Part of a robot's lifting column: the saddle rides on two rails, is driven by a ball screw and carries the whole arm. Measure from the screw's axis, y to the rear, z = 0 midway between the rail blocks.

- Four rail blocks, 32 x 42, at x = ±22, z = ±52, mounting faces at y = 37. Each has M3 threads at ±12.5 and ±10 from its centre.
- Ball nut: barrel 39, five-millimetre screws at 30, 150, 210 and 330° on a 50 circle, flange from below. The flange is 62 across and 10 thick, with flats 46 apart at front and rear.
- Two side plates lie on faces at x = ±32. Their M5 screws are at y = -20 and 18, z = -8 and 20, with 4 mm dowels at z = 6.
- Rubber blocks 80 wide, from y = 19 to 35, stop it at both ends of travel, at z = ±67.
- Load: 590 N along the screw and 80 N m tipping forward.
- In front, stay within 68 of the point y = 20.
- 25 a year.

Rails, nut and side plates must stay true to each other, so one block of 6061 carries all three, milled and anodised. Tipping puts 80/0.104/2 = 385 N on each rail block. That is little, and alignment sets the shape.

The back is a plate 80 x 134 x 10.5 mm. It takes in all the blocks' screws, and its ends meet the rubber across their full width. A lug 64 wide and 60 high stands forward from it round the nut. It stops at z = ±30, so the nearest block screws, at z = ±42, can be reached from the front.

The nut's bore is 39.5 mm, a quarter of a millimetre clear all round; the flange's screws fix the nut. At the sides only 12 mm of wall is left beside the bore, but the M5 threads sit in front of and behind its widest point, where there is more metal. Pressed dowels set the side plates.

CAD program (CadQuery, mm):

```python
"""Saddle. Here y = 0 lies 26 behind the screw's axis, which is at y = -26; x and z are as in the brief."""

import math
import cadquery as cq


class SPINE:
    front = 27


class RAIL:  # miniature size 15
    x = 22
    top = 16
    holes = (12.5, 10)


class SCREW:  # ball screw 20 x 20
    y = -26
    nut = 39
    pcd = 50


class SADDLE:
    half = 40
    h = 134
    t = 10.5
    lug = 32
    lug_h = 60
    lug_front = -54
    blocks = 52
    side_y = (-46, -8)
    side_z = (-8, 20)


FRAME_DOWEL = (4, 12)
PITCH = {3: 0.5, 4: 0.7, 5: 0.8, 6: 1, 8: 1.25}
CLEAR = {3: 3.4, 4: 4.5, 5: 5.5, 6: 6.6}


def polar(r, angle):
    return r * math.cos(math.radians(angle)), r * math.sin(math.radians(angle))


def tapped(m, depth, points, plane, origin):
    holes = cq.Workplane(plane, origin=origin).pushPoints(points).circle(m / 2).extrude(depth)
    cores = (
        cq.Workplane(plane, origin=origin)
        .pushPoints(points)
        .circle((m - PITCH[m]) / 2)
        .extrude(depth + 3 * PITCH[m])
    )
    return holes.union(cores)


def dowelled(points, plane, origin, dowel=FRAME_DOWEL):
    """Reamed holes that take half a dowel, pressed."""
    d, depth = dowel[0], dowel[1] / 2
    holes = cq.Workplane(plane, origin=origin).pushPoints(points).circle(d / 2).extrude(depth)
    # the drill goes past the reamer
    drilled = cq.Workplane(plane, origin=origin).pushPoints(points).circle(d / 2 - 0.04).extrude(depth + 1)
    return holes.union(drilled)


SADDLE_BACK = SPINE.front - RAIL.top
SADDLE_FRONT = SADDLE_BACK - SADDLE.t
BLOCK_AT = [(x, z) for z in (-SADDLE.blocks, SADDLE.blocks) for x in (RAIL.x, -RAIL.x)]
BLOCK_SCREWS = [(x, z) for z in (RAIL.holes[1], -RAIL.holes[1]) for x in (RAIL.holes[0], -RAIL.holes[0])]
NUT_SCREWS = [polar(SCREW.pcd / 2, a) for a in (30, 150, 210, 330)]
CHEEK_SCREWS = [(y, z) for y in SADDLE.side_y for z in SADDLE.side_z]
CHEEK_DOWELS = [(y, sum(SADDLE.side_z) / 2) for y in SADDLE.side_y]

s = SADDLE
plate = (
    cq.Workplane("XZ", origin=(0, SADDLE_BACK, 0))
    .rect(2 * s.half, s.h)
    .extrude(s.t)
    .edges("|Y")
    .fillet(3)
)
lug = (
    cq.Workplane("XZ", origin=(0, SADDLE_FRONT, 0))
    .rect(2 * s.lug, s.lug_h)
    .extrude(SADDLE_FRONT - s.lug_front)
    .edges("|Y")
    .fillet(2)
)
nut_bore = (
    cq.Workplane("XY", origin=(0, SCREW.y, -s.lug_h / 2))
    .circle((SCREW.nut + 0.5) / 2)
    .extrude(s.lug_h)
)

blocks = (
    cq.Workplane("XZ", origin=(0, SADDLE_BACK, 0))
    .pushPoints([(x + u, z + v) for x, z in BLOCK_AT for u, v in BLOCK_SCREWS])
    .circle(CLEAR[3] / 2)
    .extrude(s.t)
)
nut = tapped(5, 12, NUT_SCREWS, "XY", (0, SCREW.y, -s.lug_h / 2))
left_cheek = tapped(5, 12, CHEEK_SCREWS, "YZ", (-s.lug, 0, 0))
left_dowels = dowelled(CHEEK_DOWELS, "YZ", (-s.lug, 0, 0))

saddle = (
    plate.union(lug)
    .cut(nut_bore)
    .cut(blocks)
    .cut(nut)
    .cut(left_cheek.mirror("YZ"))
    .cut(left_cheek)
    .cut(left_dowels.mirror("YZ"))
    .cut(left_dowels)
)

result = saddle
```
